A resin dispensing machine's cabinet needs a floor that carries two pump sets of about 10 kg and a 5 kg vacuum pump, and catches drips of resin and solvent; 120 are needed a year. Measured from the frame's front left outer corner, the frame is 990 x 1233 mm with 40 mm side members, and level 40 mm rails cross it with centres at y = 20, 435, 625, 975 and 1213; door lips reach back to y = 24, and a door post fills x = 480 to 510, y = 24 to 39. The rails have 3.3 mm pilot holes for 4.2 mm tapping screws: at x = 115, 495 and 875 on the centres of the four rear ones, and at x = 115 and 875, y = 33 on the front one. The pumps are held down by M6 screws from above at x = 421 and 481, y = 492, 588, 1010 and 1106, and the vacuum pump by M6 screws at x = 125 and 265, y = 753 and 877, with no access from below once the machine stands.

The sheet only bridges the gaps between the rails, so the floor can be one flat piece, laser-cut from 1.2 mm galvanised steel. The zinc means it needs no coating after cutting. Without a rim it catches drips but holds no pool, which I accept.

It measures 902 x 1201 mm. That leaves 4 mm to each side member, and the front edge laps the front rail by 14 mm, 2 mm behind the door lips. A notch clears the door post by 5 mm at each side and 4 mm behind.

Fourteen 5 mm holes take tapping screws: three on each of the four rear rails, and two on the front one. Nobody can hold a nut underneath, so twelve 8.7 mm holes take M6 clinch nuts at the pumps' feet. All of them lie between rails, so the nuts have room below the sheet.

The model, in CadQuery:

```python
"""Floor. The frame's front left outer corner is at x = 5, y = -415; z = 0 is the sheet's underside, on the rails."""

import cadquery as cq

SHEET_HOLE = 5
TUBE = 40
WIDTH, INSET = 1000, 5
MID_X, LEFT, RIGHT = WIDTH / 2, INSET, WIDTH - INSET
FRONT, BACK = -415, 818
LEG_Y = (FRONT + TUBE / 2, TUBE / 2, BACK - TUBE / 2)
CROSS_HOLES = (-380, 0, 380)
FLOOR_RAILS = (LEG_Y[1], 210, 560, LEG_Y[2])
FLOOR_T, FLOOR_FRONT, FLOOR_SCREW_Y = 1.2, -389, -382
MULLION = (15, 30)
CRADLE_FEET = [(y, z) for y in (-33, 63) for z in (34, 94)]
PUMPS_AT = [(520, 628), (520, 110)]
VACUUM_AT, VACUUM_FEET = (200, 400), [(x, y) for x in (-70, 70) for y in (-62, 62)]


def block(x, y, z, r):
    """A block between pairs of coordinates. r rounds its upright edges."""
    return (
        cq.Workplane("XY", origin=(x[0], y[0], z[0]))
        .box(x[1] - x[0], y[1] - y[0], z[1] - z[0], centered=False)
        .edges("|Z")
        .fillet(r)
    )


FLOOR_SCREWS = [(MID_X + x, y) for y in FLOOR_RAILS for x in CROSS_HOLES] + [(MID_X + x, FLOOR_SCREW_Y) for x in CROSS_HOLES[::2]]
FLOOR_NUTS = [(x - z, y + v) for x, y in PUMPS_AT for v, z in CRADLE_FEET] + [(VACUUM_AT[0] + x, VACUUM_AT[1] + y) for x, y in VACUUM_FEET]

sheet = block((LEFT + TUBE + 4, RIGHT - TUBE - 4), (FLOOR_FRONT, BACK - 6), (0, FLOOR_T), 3)
notch = block((MID_X - MULLION[1] / 2 - 5, MID_X + MULLION[1] / 2 + 5), (FRONT, FRONT + TUBE + 3), (0, FLOOR_T), 3)

result = (
    sheet.cut(notch)
    .copyWorkplane(cq.Workplane("XY", origin=(0, 0, FLOOR_T)))
    .pushPoints(FLOOR_SCREWS)
    .hole(SHEET_HOLE)
    .pushPoints(FLOOR_NUTS)
    .hole(8.7)  # M6 clinch nuts
)
```
